- Carries a 20 kg, 3,160 mm welding arm round its base. 300 a year, IP54.
- Datum: vertical axis at the base reducer's seat; x forward, z up.
- Base reducer: pilot Ø380, 16 M12 on Ø410. Stop dog below x 268: Ø44, spigot Ø30, M16.
- Inside: gear Ø243, z 65–90; bearing Ø110, z 93–106; seal Ø85 above.
- Base motor on z 145 at x −117, y −94: pilot Ø114.3, four M12 on Ø200; its Ø68 pinion reaches the gear.
- Cable bung on the axis, below z 145: Ø58, 18 deep, over a Ø48 passage. A gland on z 145 holds it by two M6 at y ±41.
- Shoulder axis along y at x 250, z 315: reducer on y −165 (pilot Ø284, 24 M12 on Ø300), same-size motor on y −60.
- Two buffers, Ø44 × 36, on y −165, 200 from that axis at 208° and 284°, struck sideways.
- Harness plate on y −268: M8 at x −13 and 37, z 97.
- Peaks: 9,800 N m at the shoulder, 7,100 about the vertical.

This piece ties two drives at right angles, and the shoulder's 9,800 N m must get down into the deck. I make it one hollow casting in ductile iron, since a bolted shoulder would put another joint in that path. At the shoulder reducer each screw carries 9,800 / 0.15 / 24 = 2.7 kN of shear.

The deck is a round box with a roof 14 to 18 mm thick over the gears. The shoulder rises from it as a broad foot, cored to walls of about 13 to 18 mm, with the reducer's room on one side and the motor's cup on the other.

The buffers are struck sideways, which would bend their screws. A cast bar, 32 mm high, stands behind each, so the arm crushes the buffer against iron.

Parting on the middle plane lets the shoulder draw to both sides. The harness pad has a twin on the far side, on which the casting lies to be milled. Seats and pilots are machined.

The part in FreeCAD (millimetres):

```python
"""Turntable. z is measured from the floor, so the brief's datum, the base reducer's seat, lies at z 305. J1 is the vertical axis and J2 the shoulder's."""

import math
import FreeCAD as App
import Part
from FreeCAD import Vector

SHOULDER_X, SHOULDER_Z = 250, 620  # J2 from J1 and from the floor
J1_ZERO = 261
J2_ZERO = -26
STOCK, DRAFT = 4, 1.2  # machining stock on castings; draft in degrees
PORT = 9.728  # ISO 7-1 Rp 1/8, for taper plugs that go in with thread sealant
PITCH = {6: 1, 8: 1.25, 10: 1.5, 12: 1.75, 16: 2, PORT: 0.907}
TAP_DRILL = {6: 5, 8: 6.8, 10: 8.5, 12: 10.2, 16: 14, PORT: 8.6}
BEARINGS = {"61817": (85, 110, 13)}
UP = (0, 0, 1)
DOWN = (0, 0, -1)
FRONT = (1, 0, 0)
NEAR = (0, -1, 0)
FAR = (0, 1, 0)


class Seat:
    """Faced to a diameter, then bored: (diameter, depth, lead-in)."""

    def __init__(self, at, face, steps, rise=STOCK + 1):
        self.at, self.face, self.steps, self.rise = at, face, steps, rise


class Flat:
    """A faced pad."""

    def __init__(self, at, length, width, corner=10, rise=STOCK + 1):
        self.at, self.length, self.width, self.corner, self.rise = at, length, width, corner, rise


class Reamed:
    """beyond: how far the drill goes past the reamer."""

    def __init__(self, at, spots, d, depth, beyond=1):
        self.at, self.spots, self.d, self.depth, self.beyond = at, spots, d, depth, beyond


class Tapped:
    """through: how deep the tap drill goes from the face, where it goes on past the thread."""

    def __init__(self, at, spots, size, depth, through=0):
        self.at, self.spots, self.size, self.depth, self.through = at, spots, size, depth, through


def plane(origin, x_dir, z_dir):
    x_dir, z_dir = Vector(*x_dir), Vector(*z_dir)
    return App.Placement(Vector(*origin), App.Rotation(x_dir, z_dir.cross(x_dir), z_dir, "ZXY"))


def face(origin, way):
    """A face through origin that looks that way; its x points forward."""
    return plane(origin, FRONT, way)


def moved(at, x, y, z):
    """The placement at, moved along its own axes."""
    return at * App.Placement(Vector(x, y, z), App.Rotation())


def polar(r, angle):
    return r * math.cos(math.radians(angle)), r * math.sin(math.radians(angle))


def circle(pcd, count, start=0):
    return [polar(pcd / 2, start + k * 360 / count) for k in range(count)]


def corners(length, width):
    return [(a * length / 2, b * width / 2) for a, b in ((1, 1), (-1, 1), (-1, -1), (1, -1))]


def zero_holes(centre, axis, way, r, *aside, depth=9):
    """Parallel holes, r out from a joint's axis and so far aside. Those of its two links lie apart along the way that it turns, so that a gauge's pins enter them all only at its zero"""
    origin = Vector(*centre) + Vector(*way) * r
    return Reamed(plane(origin, Vector(*axis).cross(Vector(*way)), way), [(a, 0) for a in aside], 6, depth, 0.2)


def level(angle):
    return (*polar(1, angle), 0)


def upright(angle):
    """A way in the arm's plane, so far up from straight ahead."""
    x, z = polar(1, angle)
    return x, 0, z


MOTOR_180 = {"pilot": 114.3, "pcd": 200}
J1_UNIT = {"pilot": 380, "back": 25, "case_holes": circle(410, 16, 11.25)}
J2_UNIT = {"pilot": 284, "back": 43, "case_holes": circle(300, 24, 7.5)}
DECK_BOTTOM = 305
TUBE_D = 70
TUBE_TOP = 421
BUNG_D = 58
BUNG_ROOM = 18
GLAND_BORE = 48
GLAND_SCREWS = [(0, -41), (0, 41)]
DOG_X = 268
DOG_D = 44
DOG_SPIGOT = (30, 24)
DECK_LOW_D, DECK_D, DECK_WIDEST, DECK_TOP, DECK_WALL = 488, 538, 430, 436, 14
J1_MODULE, J1_PINION_TEETH, J1_GEAR_TEETH = 2.5, 25, 95
J1_MOTOR_ANGLE = 219
J1_MOTOR_Z = 450
J1_MOTOR_XY = polar(J1_MODULE * (J1_GEAR_TEETH + J1_PINION_TEETH) / 2, J1_MOTOR_ANGLE)
J1_BEARING_Z = 398
J1_SEAL = (TUBE_D, 85, 8)
J1_FLOAT = 1
SEAT_Y = -165  # the face that carries the shoulder reducer
SHOULDER_R, SHOULDER_FAR, J2_MOTOR_Y, CUP_D = 166, 32, -60, 306
SHOULDER_OUTLINE = [(SHOULDER_X, SHOULDER_Z, SHOULDER_R), (88, 462, 48), (222, 348, 30), (280, 408, 46)]
J2_BUFFER_R = 200
J2_BUFFER_ANGLES = (208, 284)
BUFFER_D = 44
ABUTMENT_R, ABUTMENT_HEIGHT, J2_ABUTMENTS = 15, 32, ((298, 110), (181, 130))  # a lug crushes each buffer against a cast bar, and the screw only keeps it in place; way and length of the bars
HARNESS_PAD = (12, -268, 402)
SHOULDER_WINDOW = (254, 384, 22)
DECK_SEAT = Seat(face((0, 0, DECK_BOTTOM), DOWN), 0, [(J1_UNIT["pilot"], J1_UNIT["back"] + 2, 1)])
DECK_FACE = Seat(DECK_SEAT.at, 2 * (DOG_X + 32), [], 7)
DECK_THREADS = Tapped(DECK_SEAT.at, J1_UNIT["case_holes"], 12, 24)
DOG_SEAT = Seat(face((DOG_X, 0, DECK_BOTTOM), DOWN), 0, [(DOG_SPIGOT[0], DOG_SPIGOT[1] + 1, 0.5)], 0.5)
DOG_THREAD = Tapped(moved(DOG_SEAT.at, 0, 0, -DOG_SPIGOT[1] - 1), [(0, 0)], 16, 29)
DECK_BEARING_SEAT = Seat(face((0, 0, J1_BEARING_Z + 1), DOWN), 150, [(BEARINGS["61817"][1], 12 + J1_FLOAT, 1), (100, 13 + J1_FLOAT, 0), (J1_SEAL[1], 22 + J1_FLOAT, 0.5), (TUBE_D + 2, 27 + J1_FLOAT, 0), (GLAND_BORE, 35 + J1_FLOAT, 1)])
J1_MOTOR_SEAT = Seat(face((*J1_MOTOR_XY, J1_MOTOR_Z), UP), 256, [(MOTOR_180["pilot"], 6, 0.5), (76, 44, 0)], 9)
GLAND_FACE = Flat(face((0, 0, J1_MOTOR_Z), UP), 68, 110, 20, 8)
BUNG_SEAT, GLAND_THREADS = Seat(GLAND_FACE.at, 0, [(BUNG_D, BUNG_ROOM, 1)], 0.5), Tapped(GLAND_FACE.at, GLAND_SCREWS, 6, 15)
J1_MOTOR_THREADS = Tapped(J1_MOTOR_SEAT.at, circle(MOTOR_180["pcd"], 4, 45), 12, 18)
J2_SEAT = Seat(face((SHOULDER_X, SEAT_Y, SHOULDER_Z), NEAR), 346, [(J2_UNIT["pilot"], J2_UNIT["back"] + 2, 1)])
J2_THREADS = Tapped(J2_SEAT.at, J2_UNIT["case_holes"], 12, 24)
J2_BUFFER_SPOTS = [polar(J2_BUFFER_R, a) for a in J2_BUFFER_ANGLES]
J2_BUFFER_SEATS = [Seat(face((SHOULDER_X + x, SEAT_Y, SHOULDER_Z + z), NEAR), BUFFER_D, [], ABUTMENT_HEIGHT + 1) for x, z in J2_BUFFER_SPOTS]
J2_BUFFER_THREADS = Tapped(J2_SEAT.at, J2_BUFFER_SPOTS, 8, 23)
J2_MOTOR_SEAT = Seat(face((SHOULDER_X, J2_MOTOR_Y, SHOULDER_Z), FAR), 244, [(MOTOR_180["pilot"], 20, 0.5)])
J2_MOTOR_THREADS = Tapped(J2_MOTOR_SEAT.at, circle(MOTOR_180["pcd"], 4, 45), 12, 18)
HARNESS_FACE = Flat(face(HARNESS_PAD, NEAR), 130, 60)
HARNESS_THREADS = Tapped(HARNESS_FACE.at, [(-25, 0), (25, 0)], 8, 12)
DECK_PLUG_SEAT = Seat(face((-100, -228, 362), NEAR), 22, [], 20)
DECK_PLUG_THREAD = Tapped(DECK_PLUG_SEAT.at, [(0, 0)], 10, 17, 32)
DECK_PORTS = [Tapped(face((-60, 190, DECK_TOP - 2), UP), [(0, 0)], PORT, 11, 15), Tapped(face((SHOULDER_X, -95, SHOULDER_Z + SHOULDER_R - 1), UP), [(0, 0)], PORT, 16, 20)]  # J1's vent and J2's grease outlet
DECK_EARTH = Tapped(face((-8, -94, J1_MOTOR_Z), UP), [(0, 0)], 6, 12)
DECK_ZEROS = [zero_holes((0, 0, 320), UP, level(J1_ZERO), 250, 0), zero_holes((SHOULDER_X, -150, SHOULDER_Z), NEAR, upright(J2_ZERO), SHOULDER_R - 2.5, -130)]


def rounded(profile):
    """The corners of a turned profile (diameter, z), each as one point, or as three points of an arc where a third size gives its radius."""
    points = [Vector(p[0] / 2, 0, p[1]) for p in profile]
    result = []
    for before, here, after, (_, _, *size) in zip(points[-1:] + points[:-1], points, points[1:] + points[:1], profile):
        if not size:
            result.append([here])
            continue
        back, on = (before - here).normalize(), (after - here).normalize()
        half = back.getAngle(on) / 2
        reach = size[0] / math.tan(half)
        middle = here + (back + on).normalize() * (size[0] / math.sin(half) - size[0])
        result.append([here + back * reach, middle, here + on * reach])
    return result


def turn(profile, at=App.Placement()):
    """Revolves (diameter, z) corners about the z of at; a third size is a radius."""
    points = rounded(profile)
    edges = []
    for before, corner in zip(points[-1:] + points[:-1], points):
        edges.append(Part.LineSegment(before[-1], corner[0]).toShape())
        if len(corner) == 3:
            edges.append(Part.Arc(*corner).toShape())
    solid = Part.Face(Part.Wire(edges)).revolve(Vector(0, 0, 0), Vector(0, 0, 1), 360)
    return solid.transformed(at.toMatrix())


def disc(d, start, end, at):
    return Part.makeCylinder(d / 2, end - start, Vector(0, 0, start)).transformed(at.toMatrix())


def string_ways(circles):
    """The angle at which a string leaves each circle (x, y, r) for the next, anticlockwise."""
    return [math.degrees(math.atan2(b[1] - a[1], b[0] - a[0]) - math.acos((a[2] - b[2]) / math.dist(a[:2], b[:2]))) for a, b in zip(circles, circles[1:] + circles[:1])]


def hull(circles, inset=0, z=0):
    """The outline that a string takes round circles."""
    ways = string_ways(circles)

    def on(c, angle):
        x, y = polar(c[2] - inset, angle)
        return Vector(c[0] + x, c[1] + y, z)

    edges = []
    for k, (c, following) in enumerate(zip(circles, circles[1:] + circles[:1])):
        sweep = (ways[k] - ways[k - 1]) % 360
        edges.append(Part.Arc(on(c, ways[k] - sweep), on(c, ways[k] - sweep / 2), on(c, ways[k])).toShape())
        edges.append(Part.LineSegment(on(c, ways[k]), on(following, ways[k])).toShape())
    return Part.Wire(edges)


def oblong(length, width, r, x=0, y=0):
    return [(x + a, y + b, r) for a, b in corners(length - 2 * r, width - 2 * r)]


def prism(circles, at, height):
    return Part.Face(hull(circles)).extrude(Vector(0, 0, height)).transformed(at.toMatrix())


def drawn(circles, at, height, edge=0, draft=DRAFT):
    """A cast body that rises from the parting at, with draft, and its top edge rounded."""
    inset = height * math.tan(math.radians(draft))
    body = Part.makeLoft([hull(circles), hull(circles, inset, height)], True, True)
    if edge:
        body = body.makeFillet(edge, [e for e in body.Edges if e.CenterOfMass.z > height - 0.01])
    return body.transformed(at.toMatrix())


def drawn_both(circles, at, up, down, edge_up=0, edge_down=0):
    under = at * App.Placement(Vector(0, 0, 0), App.Rotation(Vector(1, 0, 0), 180))
    return drawn(circles, at, up, edge_up).fuse(drawn([(x, -y, r) for x, y, r in circles[::-1]], under, down, edge_down))


def leaning(parting, length, width, x=0, y=0):
    """A box whose walls lean in from the parting: what is cut to it has draft on its flat ends."""
    sections = []
    for z in (-320, 0, 320):
        inset = abs(z) * math.tan(math.radians(0.9))
        points = [Vector(x + a, y + b, z) for a, b in corners(length - 2 * inset, width - 2 * inset)]
        sections.append(Part.makePolygon(points + points[:1]))
    return Part.makeLoft(sections, True, True).transformed(parting.toMatrix())


def ream_drill(hole):
    return hole.d - (0.2 if hole.d < 13 else 0.5)


def hole_profile(hole):
    def point(d, depth):
        return [(d, -depth), (0, -depth - 0.3 * d)]

    if isinstance(hole, Tapped):
        core = TAP_DRILL[hole.size]
        return [(0, 0), (hole.size, 0), (hole.size, -hole.depth), (core, -hole.depth), *point(core, hole.through or hole.depth + 3 * PITCH[hole.size])]
    return [(0, 0), (hole.d, 0), (hole.d, -hole.depth), (ream_drill(hole), -hole.depth), *point(ream_drill(hole), hole.depth + hole.beyond)]


def seat_profile(seat):
    profile = [(0, seat.rise), *([(seat.face, seat.rise), (seat.face, 0)] if seat.face else [(seat.steps[0][0] + 2 * seat.steps[0][2], seat.rise)])]
    top = 0
    for d, depth, lead in seat.steps:
        profile += [(d + 2 * lead, -top), (d, -top - lead), (d, -depth)] if lead else [(d, -top), (d, -depth)]
        top = depth
    return profile + [(0, -top)]


def machine(part, *features):
    """Cuts seats, flats and holes."""
    for feature in features:
        if isinstance(feature, Seat):
            tool = turn(seat_profile(feature), feature.at)
        elif isinstance(feature, Flat):
            tool = prism(oblong(feature.length, feature.width, feature.corner), feature.at, feature.rise)
        else:
            profile = hole_profile(feature)
            tool = Part.makeCompound([turn(profile, moved(feature.at, x, y, 0)) for x, y in feature.spots])
        part = part.cut(tool)
    return part.removeSplitter()


MIDDLE_PARTING = face((0, 0, 0), NEAR)
DECK = [(0, DECK_BOTTOM - 7), (DECK_LOW_D + 2, DECK_BOTTOM - 7), (DECK_D + 2, DECK_TOP, 18), (0, DECK_TOP)]


def turntable_skin():
    low, pad_top = DECK_BOTTOM - 6, J1_MOTOR_Z + 6
    x, y = J1_MOTOR_XY
    tilted = App.Placement(Vector(0, 0, DECK_TOP), App.Rotation(Vector(1, 0, 0), 0.9))
    half = turn([(d, z - DECK_TOP, *edge) for d, z, *edge in DECK], tilted)  # the deck falls away from the parting
    half = half.common(Part.makeBox(800, 400, 400, Vector(-400, -400, 200)))
    skin = half.fuse(half.mirror(Vector(0, 0, 0), Vector(0, 1, 0)))
    skin = skin.fuse(drawn([(0, 0, 52), (x - 55, 0, 42), (x - 52, y - 52, 42), (x + 52, y - 52, 42)], face((0, 0, DECK_WIDEST - 24), UP), pad_top - DECK_WIDEST + 25, 0, 0.5))
    skin = skin.fuse(turn([(0, low - 1), (DOG_D + 8, low - 1), (DOG_D + 8, low + 70, 12), (0, low + 76)], face((DOG_X, 0, 0), UP)))
    skin = skin.common(leaning(MIDDLE_PARTING, 2 * DECK_D, pad_top - low, 0, (pad_top + low) / 2))
    skin = skin.fuse(drawn_both(SHOULDER_OUTLINE, MIDDLE_PARTING, -SEAT_Y + STOCK, SHOULDER_FAR, 5, 7))
    for seat, (way, length) in zip(J2_BUFFER_SEATS, J2_ABUTMENTS):
        skin = skin.fuse(drawn([(*polar(10, way), ABUTMENT_R), (*polar(length, way), ABUTMENT_R)], seat.at, ABUTMENT_HEIGHT, 3))
    pad_height = -HARNESS_PAD[1] + STOCK - 220
    skin = skin.fuse(drawn(oblong(96, 36, 8, HARNESS_PAD[0], HARNESS_PAD[2]), face((0, -220, 0), NEAR), pad_height, 3))
    skin = skin.fuse(drawn(oblong(96, 36, 8, HARNESS_PAD[0], -HARNESS_PAD[2]), face((0, 220, 0), FAR), pad_height, 3))  # the far pad, on which the casting lies to be milled
    return skin.removeSplitter()


def turntable_rooms(prints=1):
    """The gear room under the deck, and the reducer's room, motor cup and hollow foot of the shoulder."""
    low, bore, roof = DECK_BOTTOM - 6, J1_UNIT["pilot"] - 2 * STOCK + 2, DECK_WIDEST - DECK_WALL + 2
    wall, far = J2_MOTOR_Y - SEAT_Y, SHOULDER_FAR - SEAT_Y + prints
    foot = prism([(x, z, r - DECK_WALL - 2) for x, z, r in SHOULDER_OUTLINE], face((0, SHOULDER_FAR + prints, 0), NEAR), far - DECK_WALL)
    foot = foot.cut(disc(2 * SHOULDER_R - 8, -far - 1, 0, J2_SEAT.at))
    foot = foot.cut(turn([(d + 3 * bool(d), z + 1) for d, z, *_ in DECK]))
    for seat in J2_BUFFER_SEATS:
        foot = foot.cut(disc(40, -38, 0, seat.at))
    foot = foot.cut(disc(DOG_D + 10, low, low + 78, face((DOG_X, 0, 0), UP)))
    foot = foot.fuse(disc(2 * SHOULDER_WINDOW[2], -30, STOCK + prints, face((SHOULDER_WINDOW[0], SEAT_Y, SHOULDER_WINDOW[1]), NEAR)))
    gear_room = turn([(0, low - prints), (bore, low - prints), (bore, DECK_BOTTOM + 36, 4), (DECK_LOW_D - 16, DECK_BOTTOM + 38, 10), (DECK_D - 36, roof, 12), (146, roof + 2, 6), (136, J1_BEARING_Z - 2, 2), (102, J1_BEARING_Z - 2), (102, J1_BEARING_Z + 9),
                      (TUBE_D - 6, J1_BEARING_Z + 9), (TUBE_D - 6, TUBE_TOP + 2), (GLAND_BORE - 8, TUBE_TOP + 2), (GLAND_BORE - 8, J1_MOTOR_Z + 6 + prints), (0, J1_MOTOR_Z + 6 + prints)])
    pilot, back = J2_UNIT["pilot"], J2_UNIT["back"]
    shoulder_room = turn([(0, STOCK + prints), (pilot - 8, STOCK + prints), (pilot - 8, -back - 4), (CUP_D - 6, -back - 12, 6), (CUP_D - 6, 14 - wall, 8), (250, 14 - wall, 6), (230, 30 - wall, 6), (170, 30 - wall, 6), (150, 16 - wall, 6),
                          (106, 16 - wall), (106, -wall - STOCK), (250, -wall - STOCK), (256, 2 - wall), (CUP_D - 4, 2 - wall, 8), (CUP_D, -far), (0, -far)], J2_SEAT.at)
    return gear_room.fuse(shoulder_room).fuse(foot).removeSplitter()


turntable = turntable_skin().cut(turntable_rooms())
turntable = machine(turntable, DECK_FACE, DECK_SEAT, DECK_THREADS, DOG_SEAT, DOG_THREAD, DECK_BEARING_SEAT, J1_MOTOR_SEAT, J1_MOTOR_THREADS, GLAND_FACE, BUNG_SEAT, GLAND_THREADS)
turntable = machine(turntable, J2_SEAT, J2_THREADS, *J2_BUFFER_SEATS, J2_BUFFER_THREADS, J2_MOTOR_SEAT, J2_MOTOR_THREADS)
turntable = machine(turntable, HARNESS_FACE, HARNESS_THREADS, DECK_PLUG_SEAT, DECK_PLUG_THREAD, *DECK_PORTS, DECK_EARTH, *DECK_ZEROS)

result = turntable
Part.show(result)
```
